Behind a vacuum pump's 200 mm fan we need a partition that closes the fan in from behind and below, sends its air through the oil cooler and along the stage's fins, and props the casing's top.

Datum: shaft axis at the stage's front boss face; y toward the tank, z up, in mm.

- Boss: four M8 threads on a 104 circle, at 45°; a 70 hub stands 8 forward.
- Ballast valve: 14 hexagon at (-36, -58).
- Cooler, behind: 0.33 kg, centre (-33, 118), core 150 x 48, M5 threads at 170 x 36.
- Oil pipe, 6 across, already fitted: passes at (83, -99).
- Casing, inside: top z = 153.5, side y = -133.5, front 66.5 forward. Its lower edge is at z = -112.
- Tank: y = 93, hollowed round the fan. Above z = 136 its lugs for the casing reach out to y = 65, one from 26 to 50 forward and one from 5 to 29 behind.

The fan reaches from 19 to 55 forward. A hand may press the casing's top down with 200 N, through rubber edging 2.4 thick. Quantity: 400 a year.

One 1.5 mm steel sheet, punched on a turret press, bent once and powder coated, does all three jobs. The upright is 222 mm wide and 262 mm high. The floor runs 65 mm forward under the fan, 9.5 mm clear of it, and stops 1.5 mm from the casing's front, which it backs when someone pushes there.

The upright ends 2 mm below the casing's top, so the 2.4 mm rubber is squeezed by 0.4 mm and carries the load. Beside the cooler's window and screw holes 61 mm of sheet remain. Standing 115 mm above the upper screws, that width would buckle at about π² x 210,000 x 17 / (4 x 115²) = 670 N, against 200 N; a hand at one corner is to be tested.

The window is 150 x 48 mm, like the core. Slots of 20 x 8 mm round the fan's rim feed the fins, with 3 mm webs, twice the sheet's thickness. The notch for the oil pipe is open at the edge, so the guard goes on with the pipe in place. It comes in 17 mm low and 12 mm away from the tank, under the front lug; 20 mm short of the boss it rises, moves across over the pipe and goes home. The rubber edging is glued on after that, as its 2.4 mm would catch the lug.

The part in build123d (millimetres):

```python
"""Fan guard. Shuts the fan in from behind and below, aims its air through the cooler and along the fins, and carries and backs the front of the hood.

Drawn from the brief's origin, but with x toward the tank, y up and z backward.
"""

from math import cos, radians, sin
from build123d import *

AXIS_Z = 135
STAGE_X = 156
FOOT_H = 30
CLEAR = {5: 5.5, 6: 6.6, 8: 9}  # holes for screws
STAGE_L = 130
BOSS_H = 23
HUB_D = 70
OIL_FACE = -92
TANK_H = 260
HOOD_STOP_X = 3
COOLER_AT = (-33, 118)
COOLER_CORE = (150, 48)
COOLER_HEADER = 85
HOOD_SIDE = -135
HOOD_EDGE = 91
HOOD_LOW = 23
HOOD_T = 1.5
HOOD_TOP = FOOT_H + TANK_H
RETURN_Y = 83
GUARD_X, GUARD_SIDE, GUARD_LOW, GUARD_TOP = STAGE_X - STAGE_L / 2 - BOSS_H, HOOD_SIDE + 4, HOOD_LOW + 1 - AXIS_Z, HOOD_TOP - HOOD_T - 2 - AXIS_Z
GUARD_FLOOR = GUARD_X - HOOD_STOP_X
GUARD_SLOT = (20, 8)
GUARD_NOTCH = (RETURN_Y - 7, OIL_FACE, -14)
X = Vector(1, 0, 0)
BOTH = (-1, 1)


def polar(radius, angle, about=(0, 0)):
    return about[0] + radius * cos(radians(angle)), about[1] + radius * sin(radians(angle))


def staggered(pitch, rise):
    return [((i + j % 2 / 2) * pitch, j * rise) for j in range(-10, 11) for i in range(-10, 11)]


BRACKET_AT = [polar(52, a) for a in range(45, 360, 90)]
BALLAST_AT = polar(68, 238)
COOLER_SCREWS_AT = [(COOLER_AT[0] + i * COOLER_HEADER, COOLER_AT[1] + j * 18) for i in BOTH for j in BOTH]
GUARD_VENTS = [(u, v) for u, v in staggered(23, 11) if 80 < Vector(u, v).length < 122 and u < 75 and -100 < v < 80 and u - v < 150 and (Vector(u, v) - Vector(BALLAST_AT)).length > 24]
GUARD_HOLES = [(CLEAR[5], COOLER_SCREWS_AT), (CLEAR[8], BRACKET_AT), (20, [BALLAST_AT]), (HUB_D + 2, [(0, 0)])]


def strip(points, thickness, radius, width):
    """Bent sheet from the (y, z) corners of its middle line."""
    with BuildPart() as sheet:
        with BuildLine(Plane.YZ) as path:
            FilletPolyline(*points, radius=radius + thickness / 2)
        with BuildSketch(Plane(path.line @ 0, x_dir=X, z_dir=path.line % 0)):
            Rectangle(width, thickness)
        sweep()
    return sheet.part


mid = HOOD_T / 2
with BuildPart() as guard:
    with Locations(((GUARD_SIDE + HOOD_EDGE) / 2, 0, 0)):
        add(strip([(GUARD_TOP, -mid), (GUARD_LOW + mid, -mid), (GUARD_LOW + mid, -GUARD_FLOOR)], HOOD_T, HOOD_T, HOOD_EDGE - GUARD_SIDE))
    with BuildSketch():
        with Locations(*GUARD_VENTS):
            SlotOverall(*GUARD_SLOT)
        for d, places in GUARD_HOLES:
            with Locations(*places):
                Circle(d / 2)
        with Locations(COOLER_AT):
            Rectangle(*COOLER_CORE)
    extrude(amount=-HOOD_T, mode=Mode.SUBTRACT)
    with Locations(GUARD_NOTCH):
        Box(30, 30, 30, align=(Align.MIN, Align.MAX, Align.MIN), mode=Mode.SUBTRACT)  # for the return line

result = guard.part
```
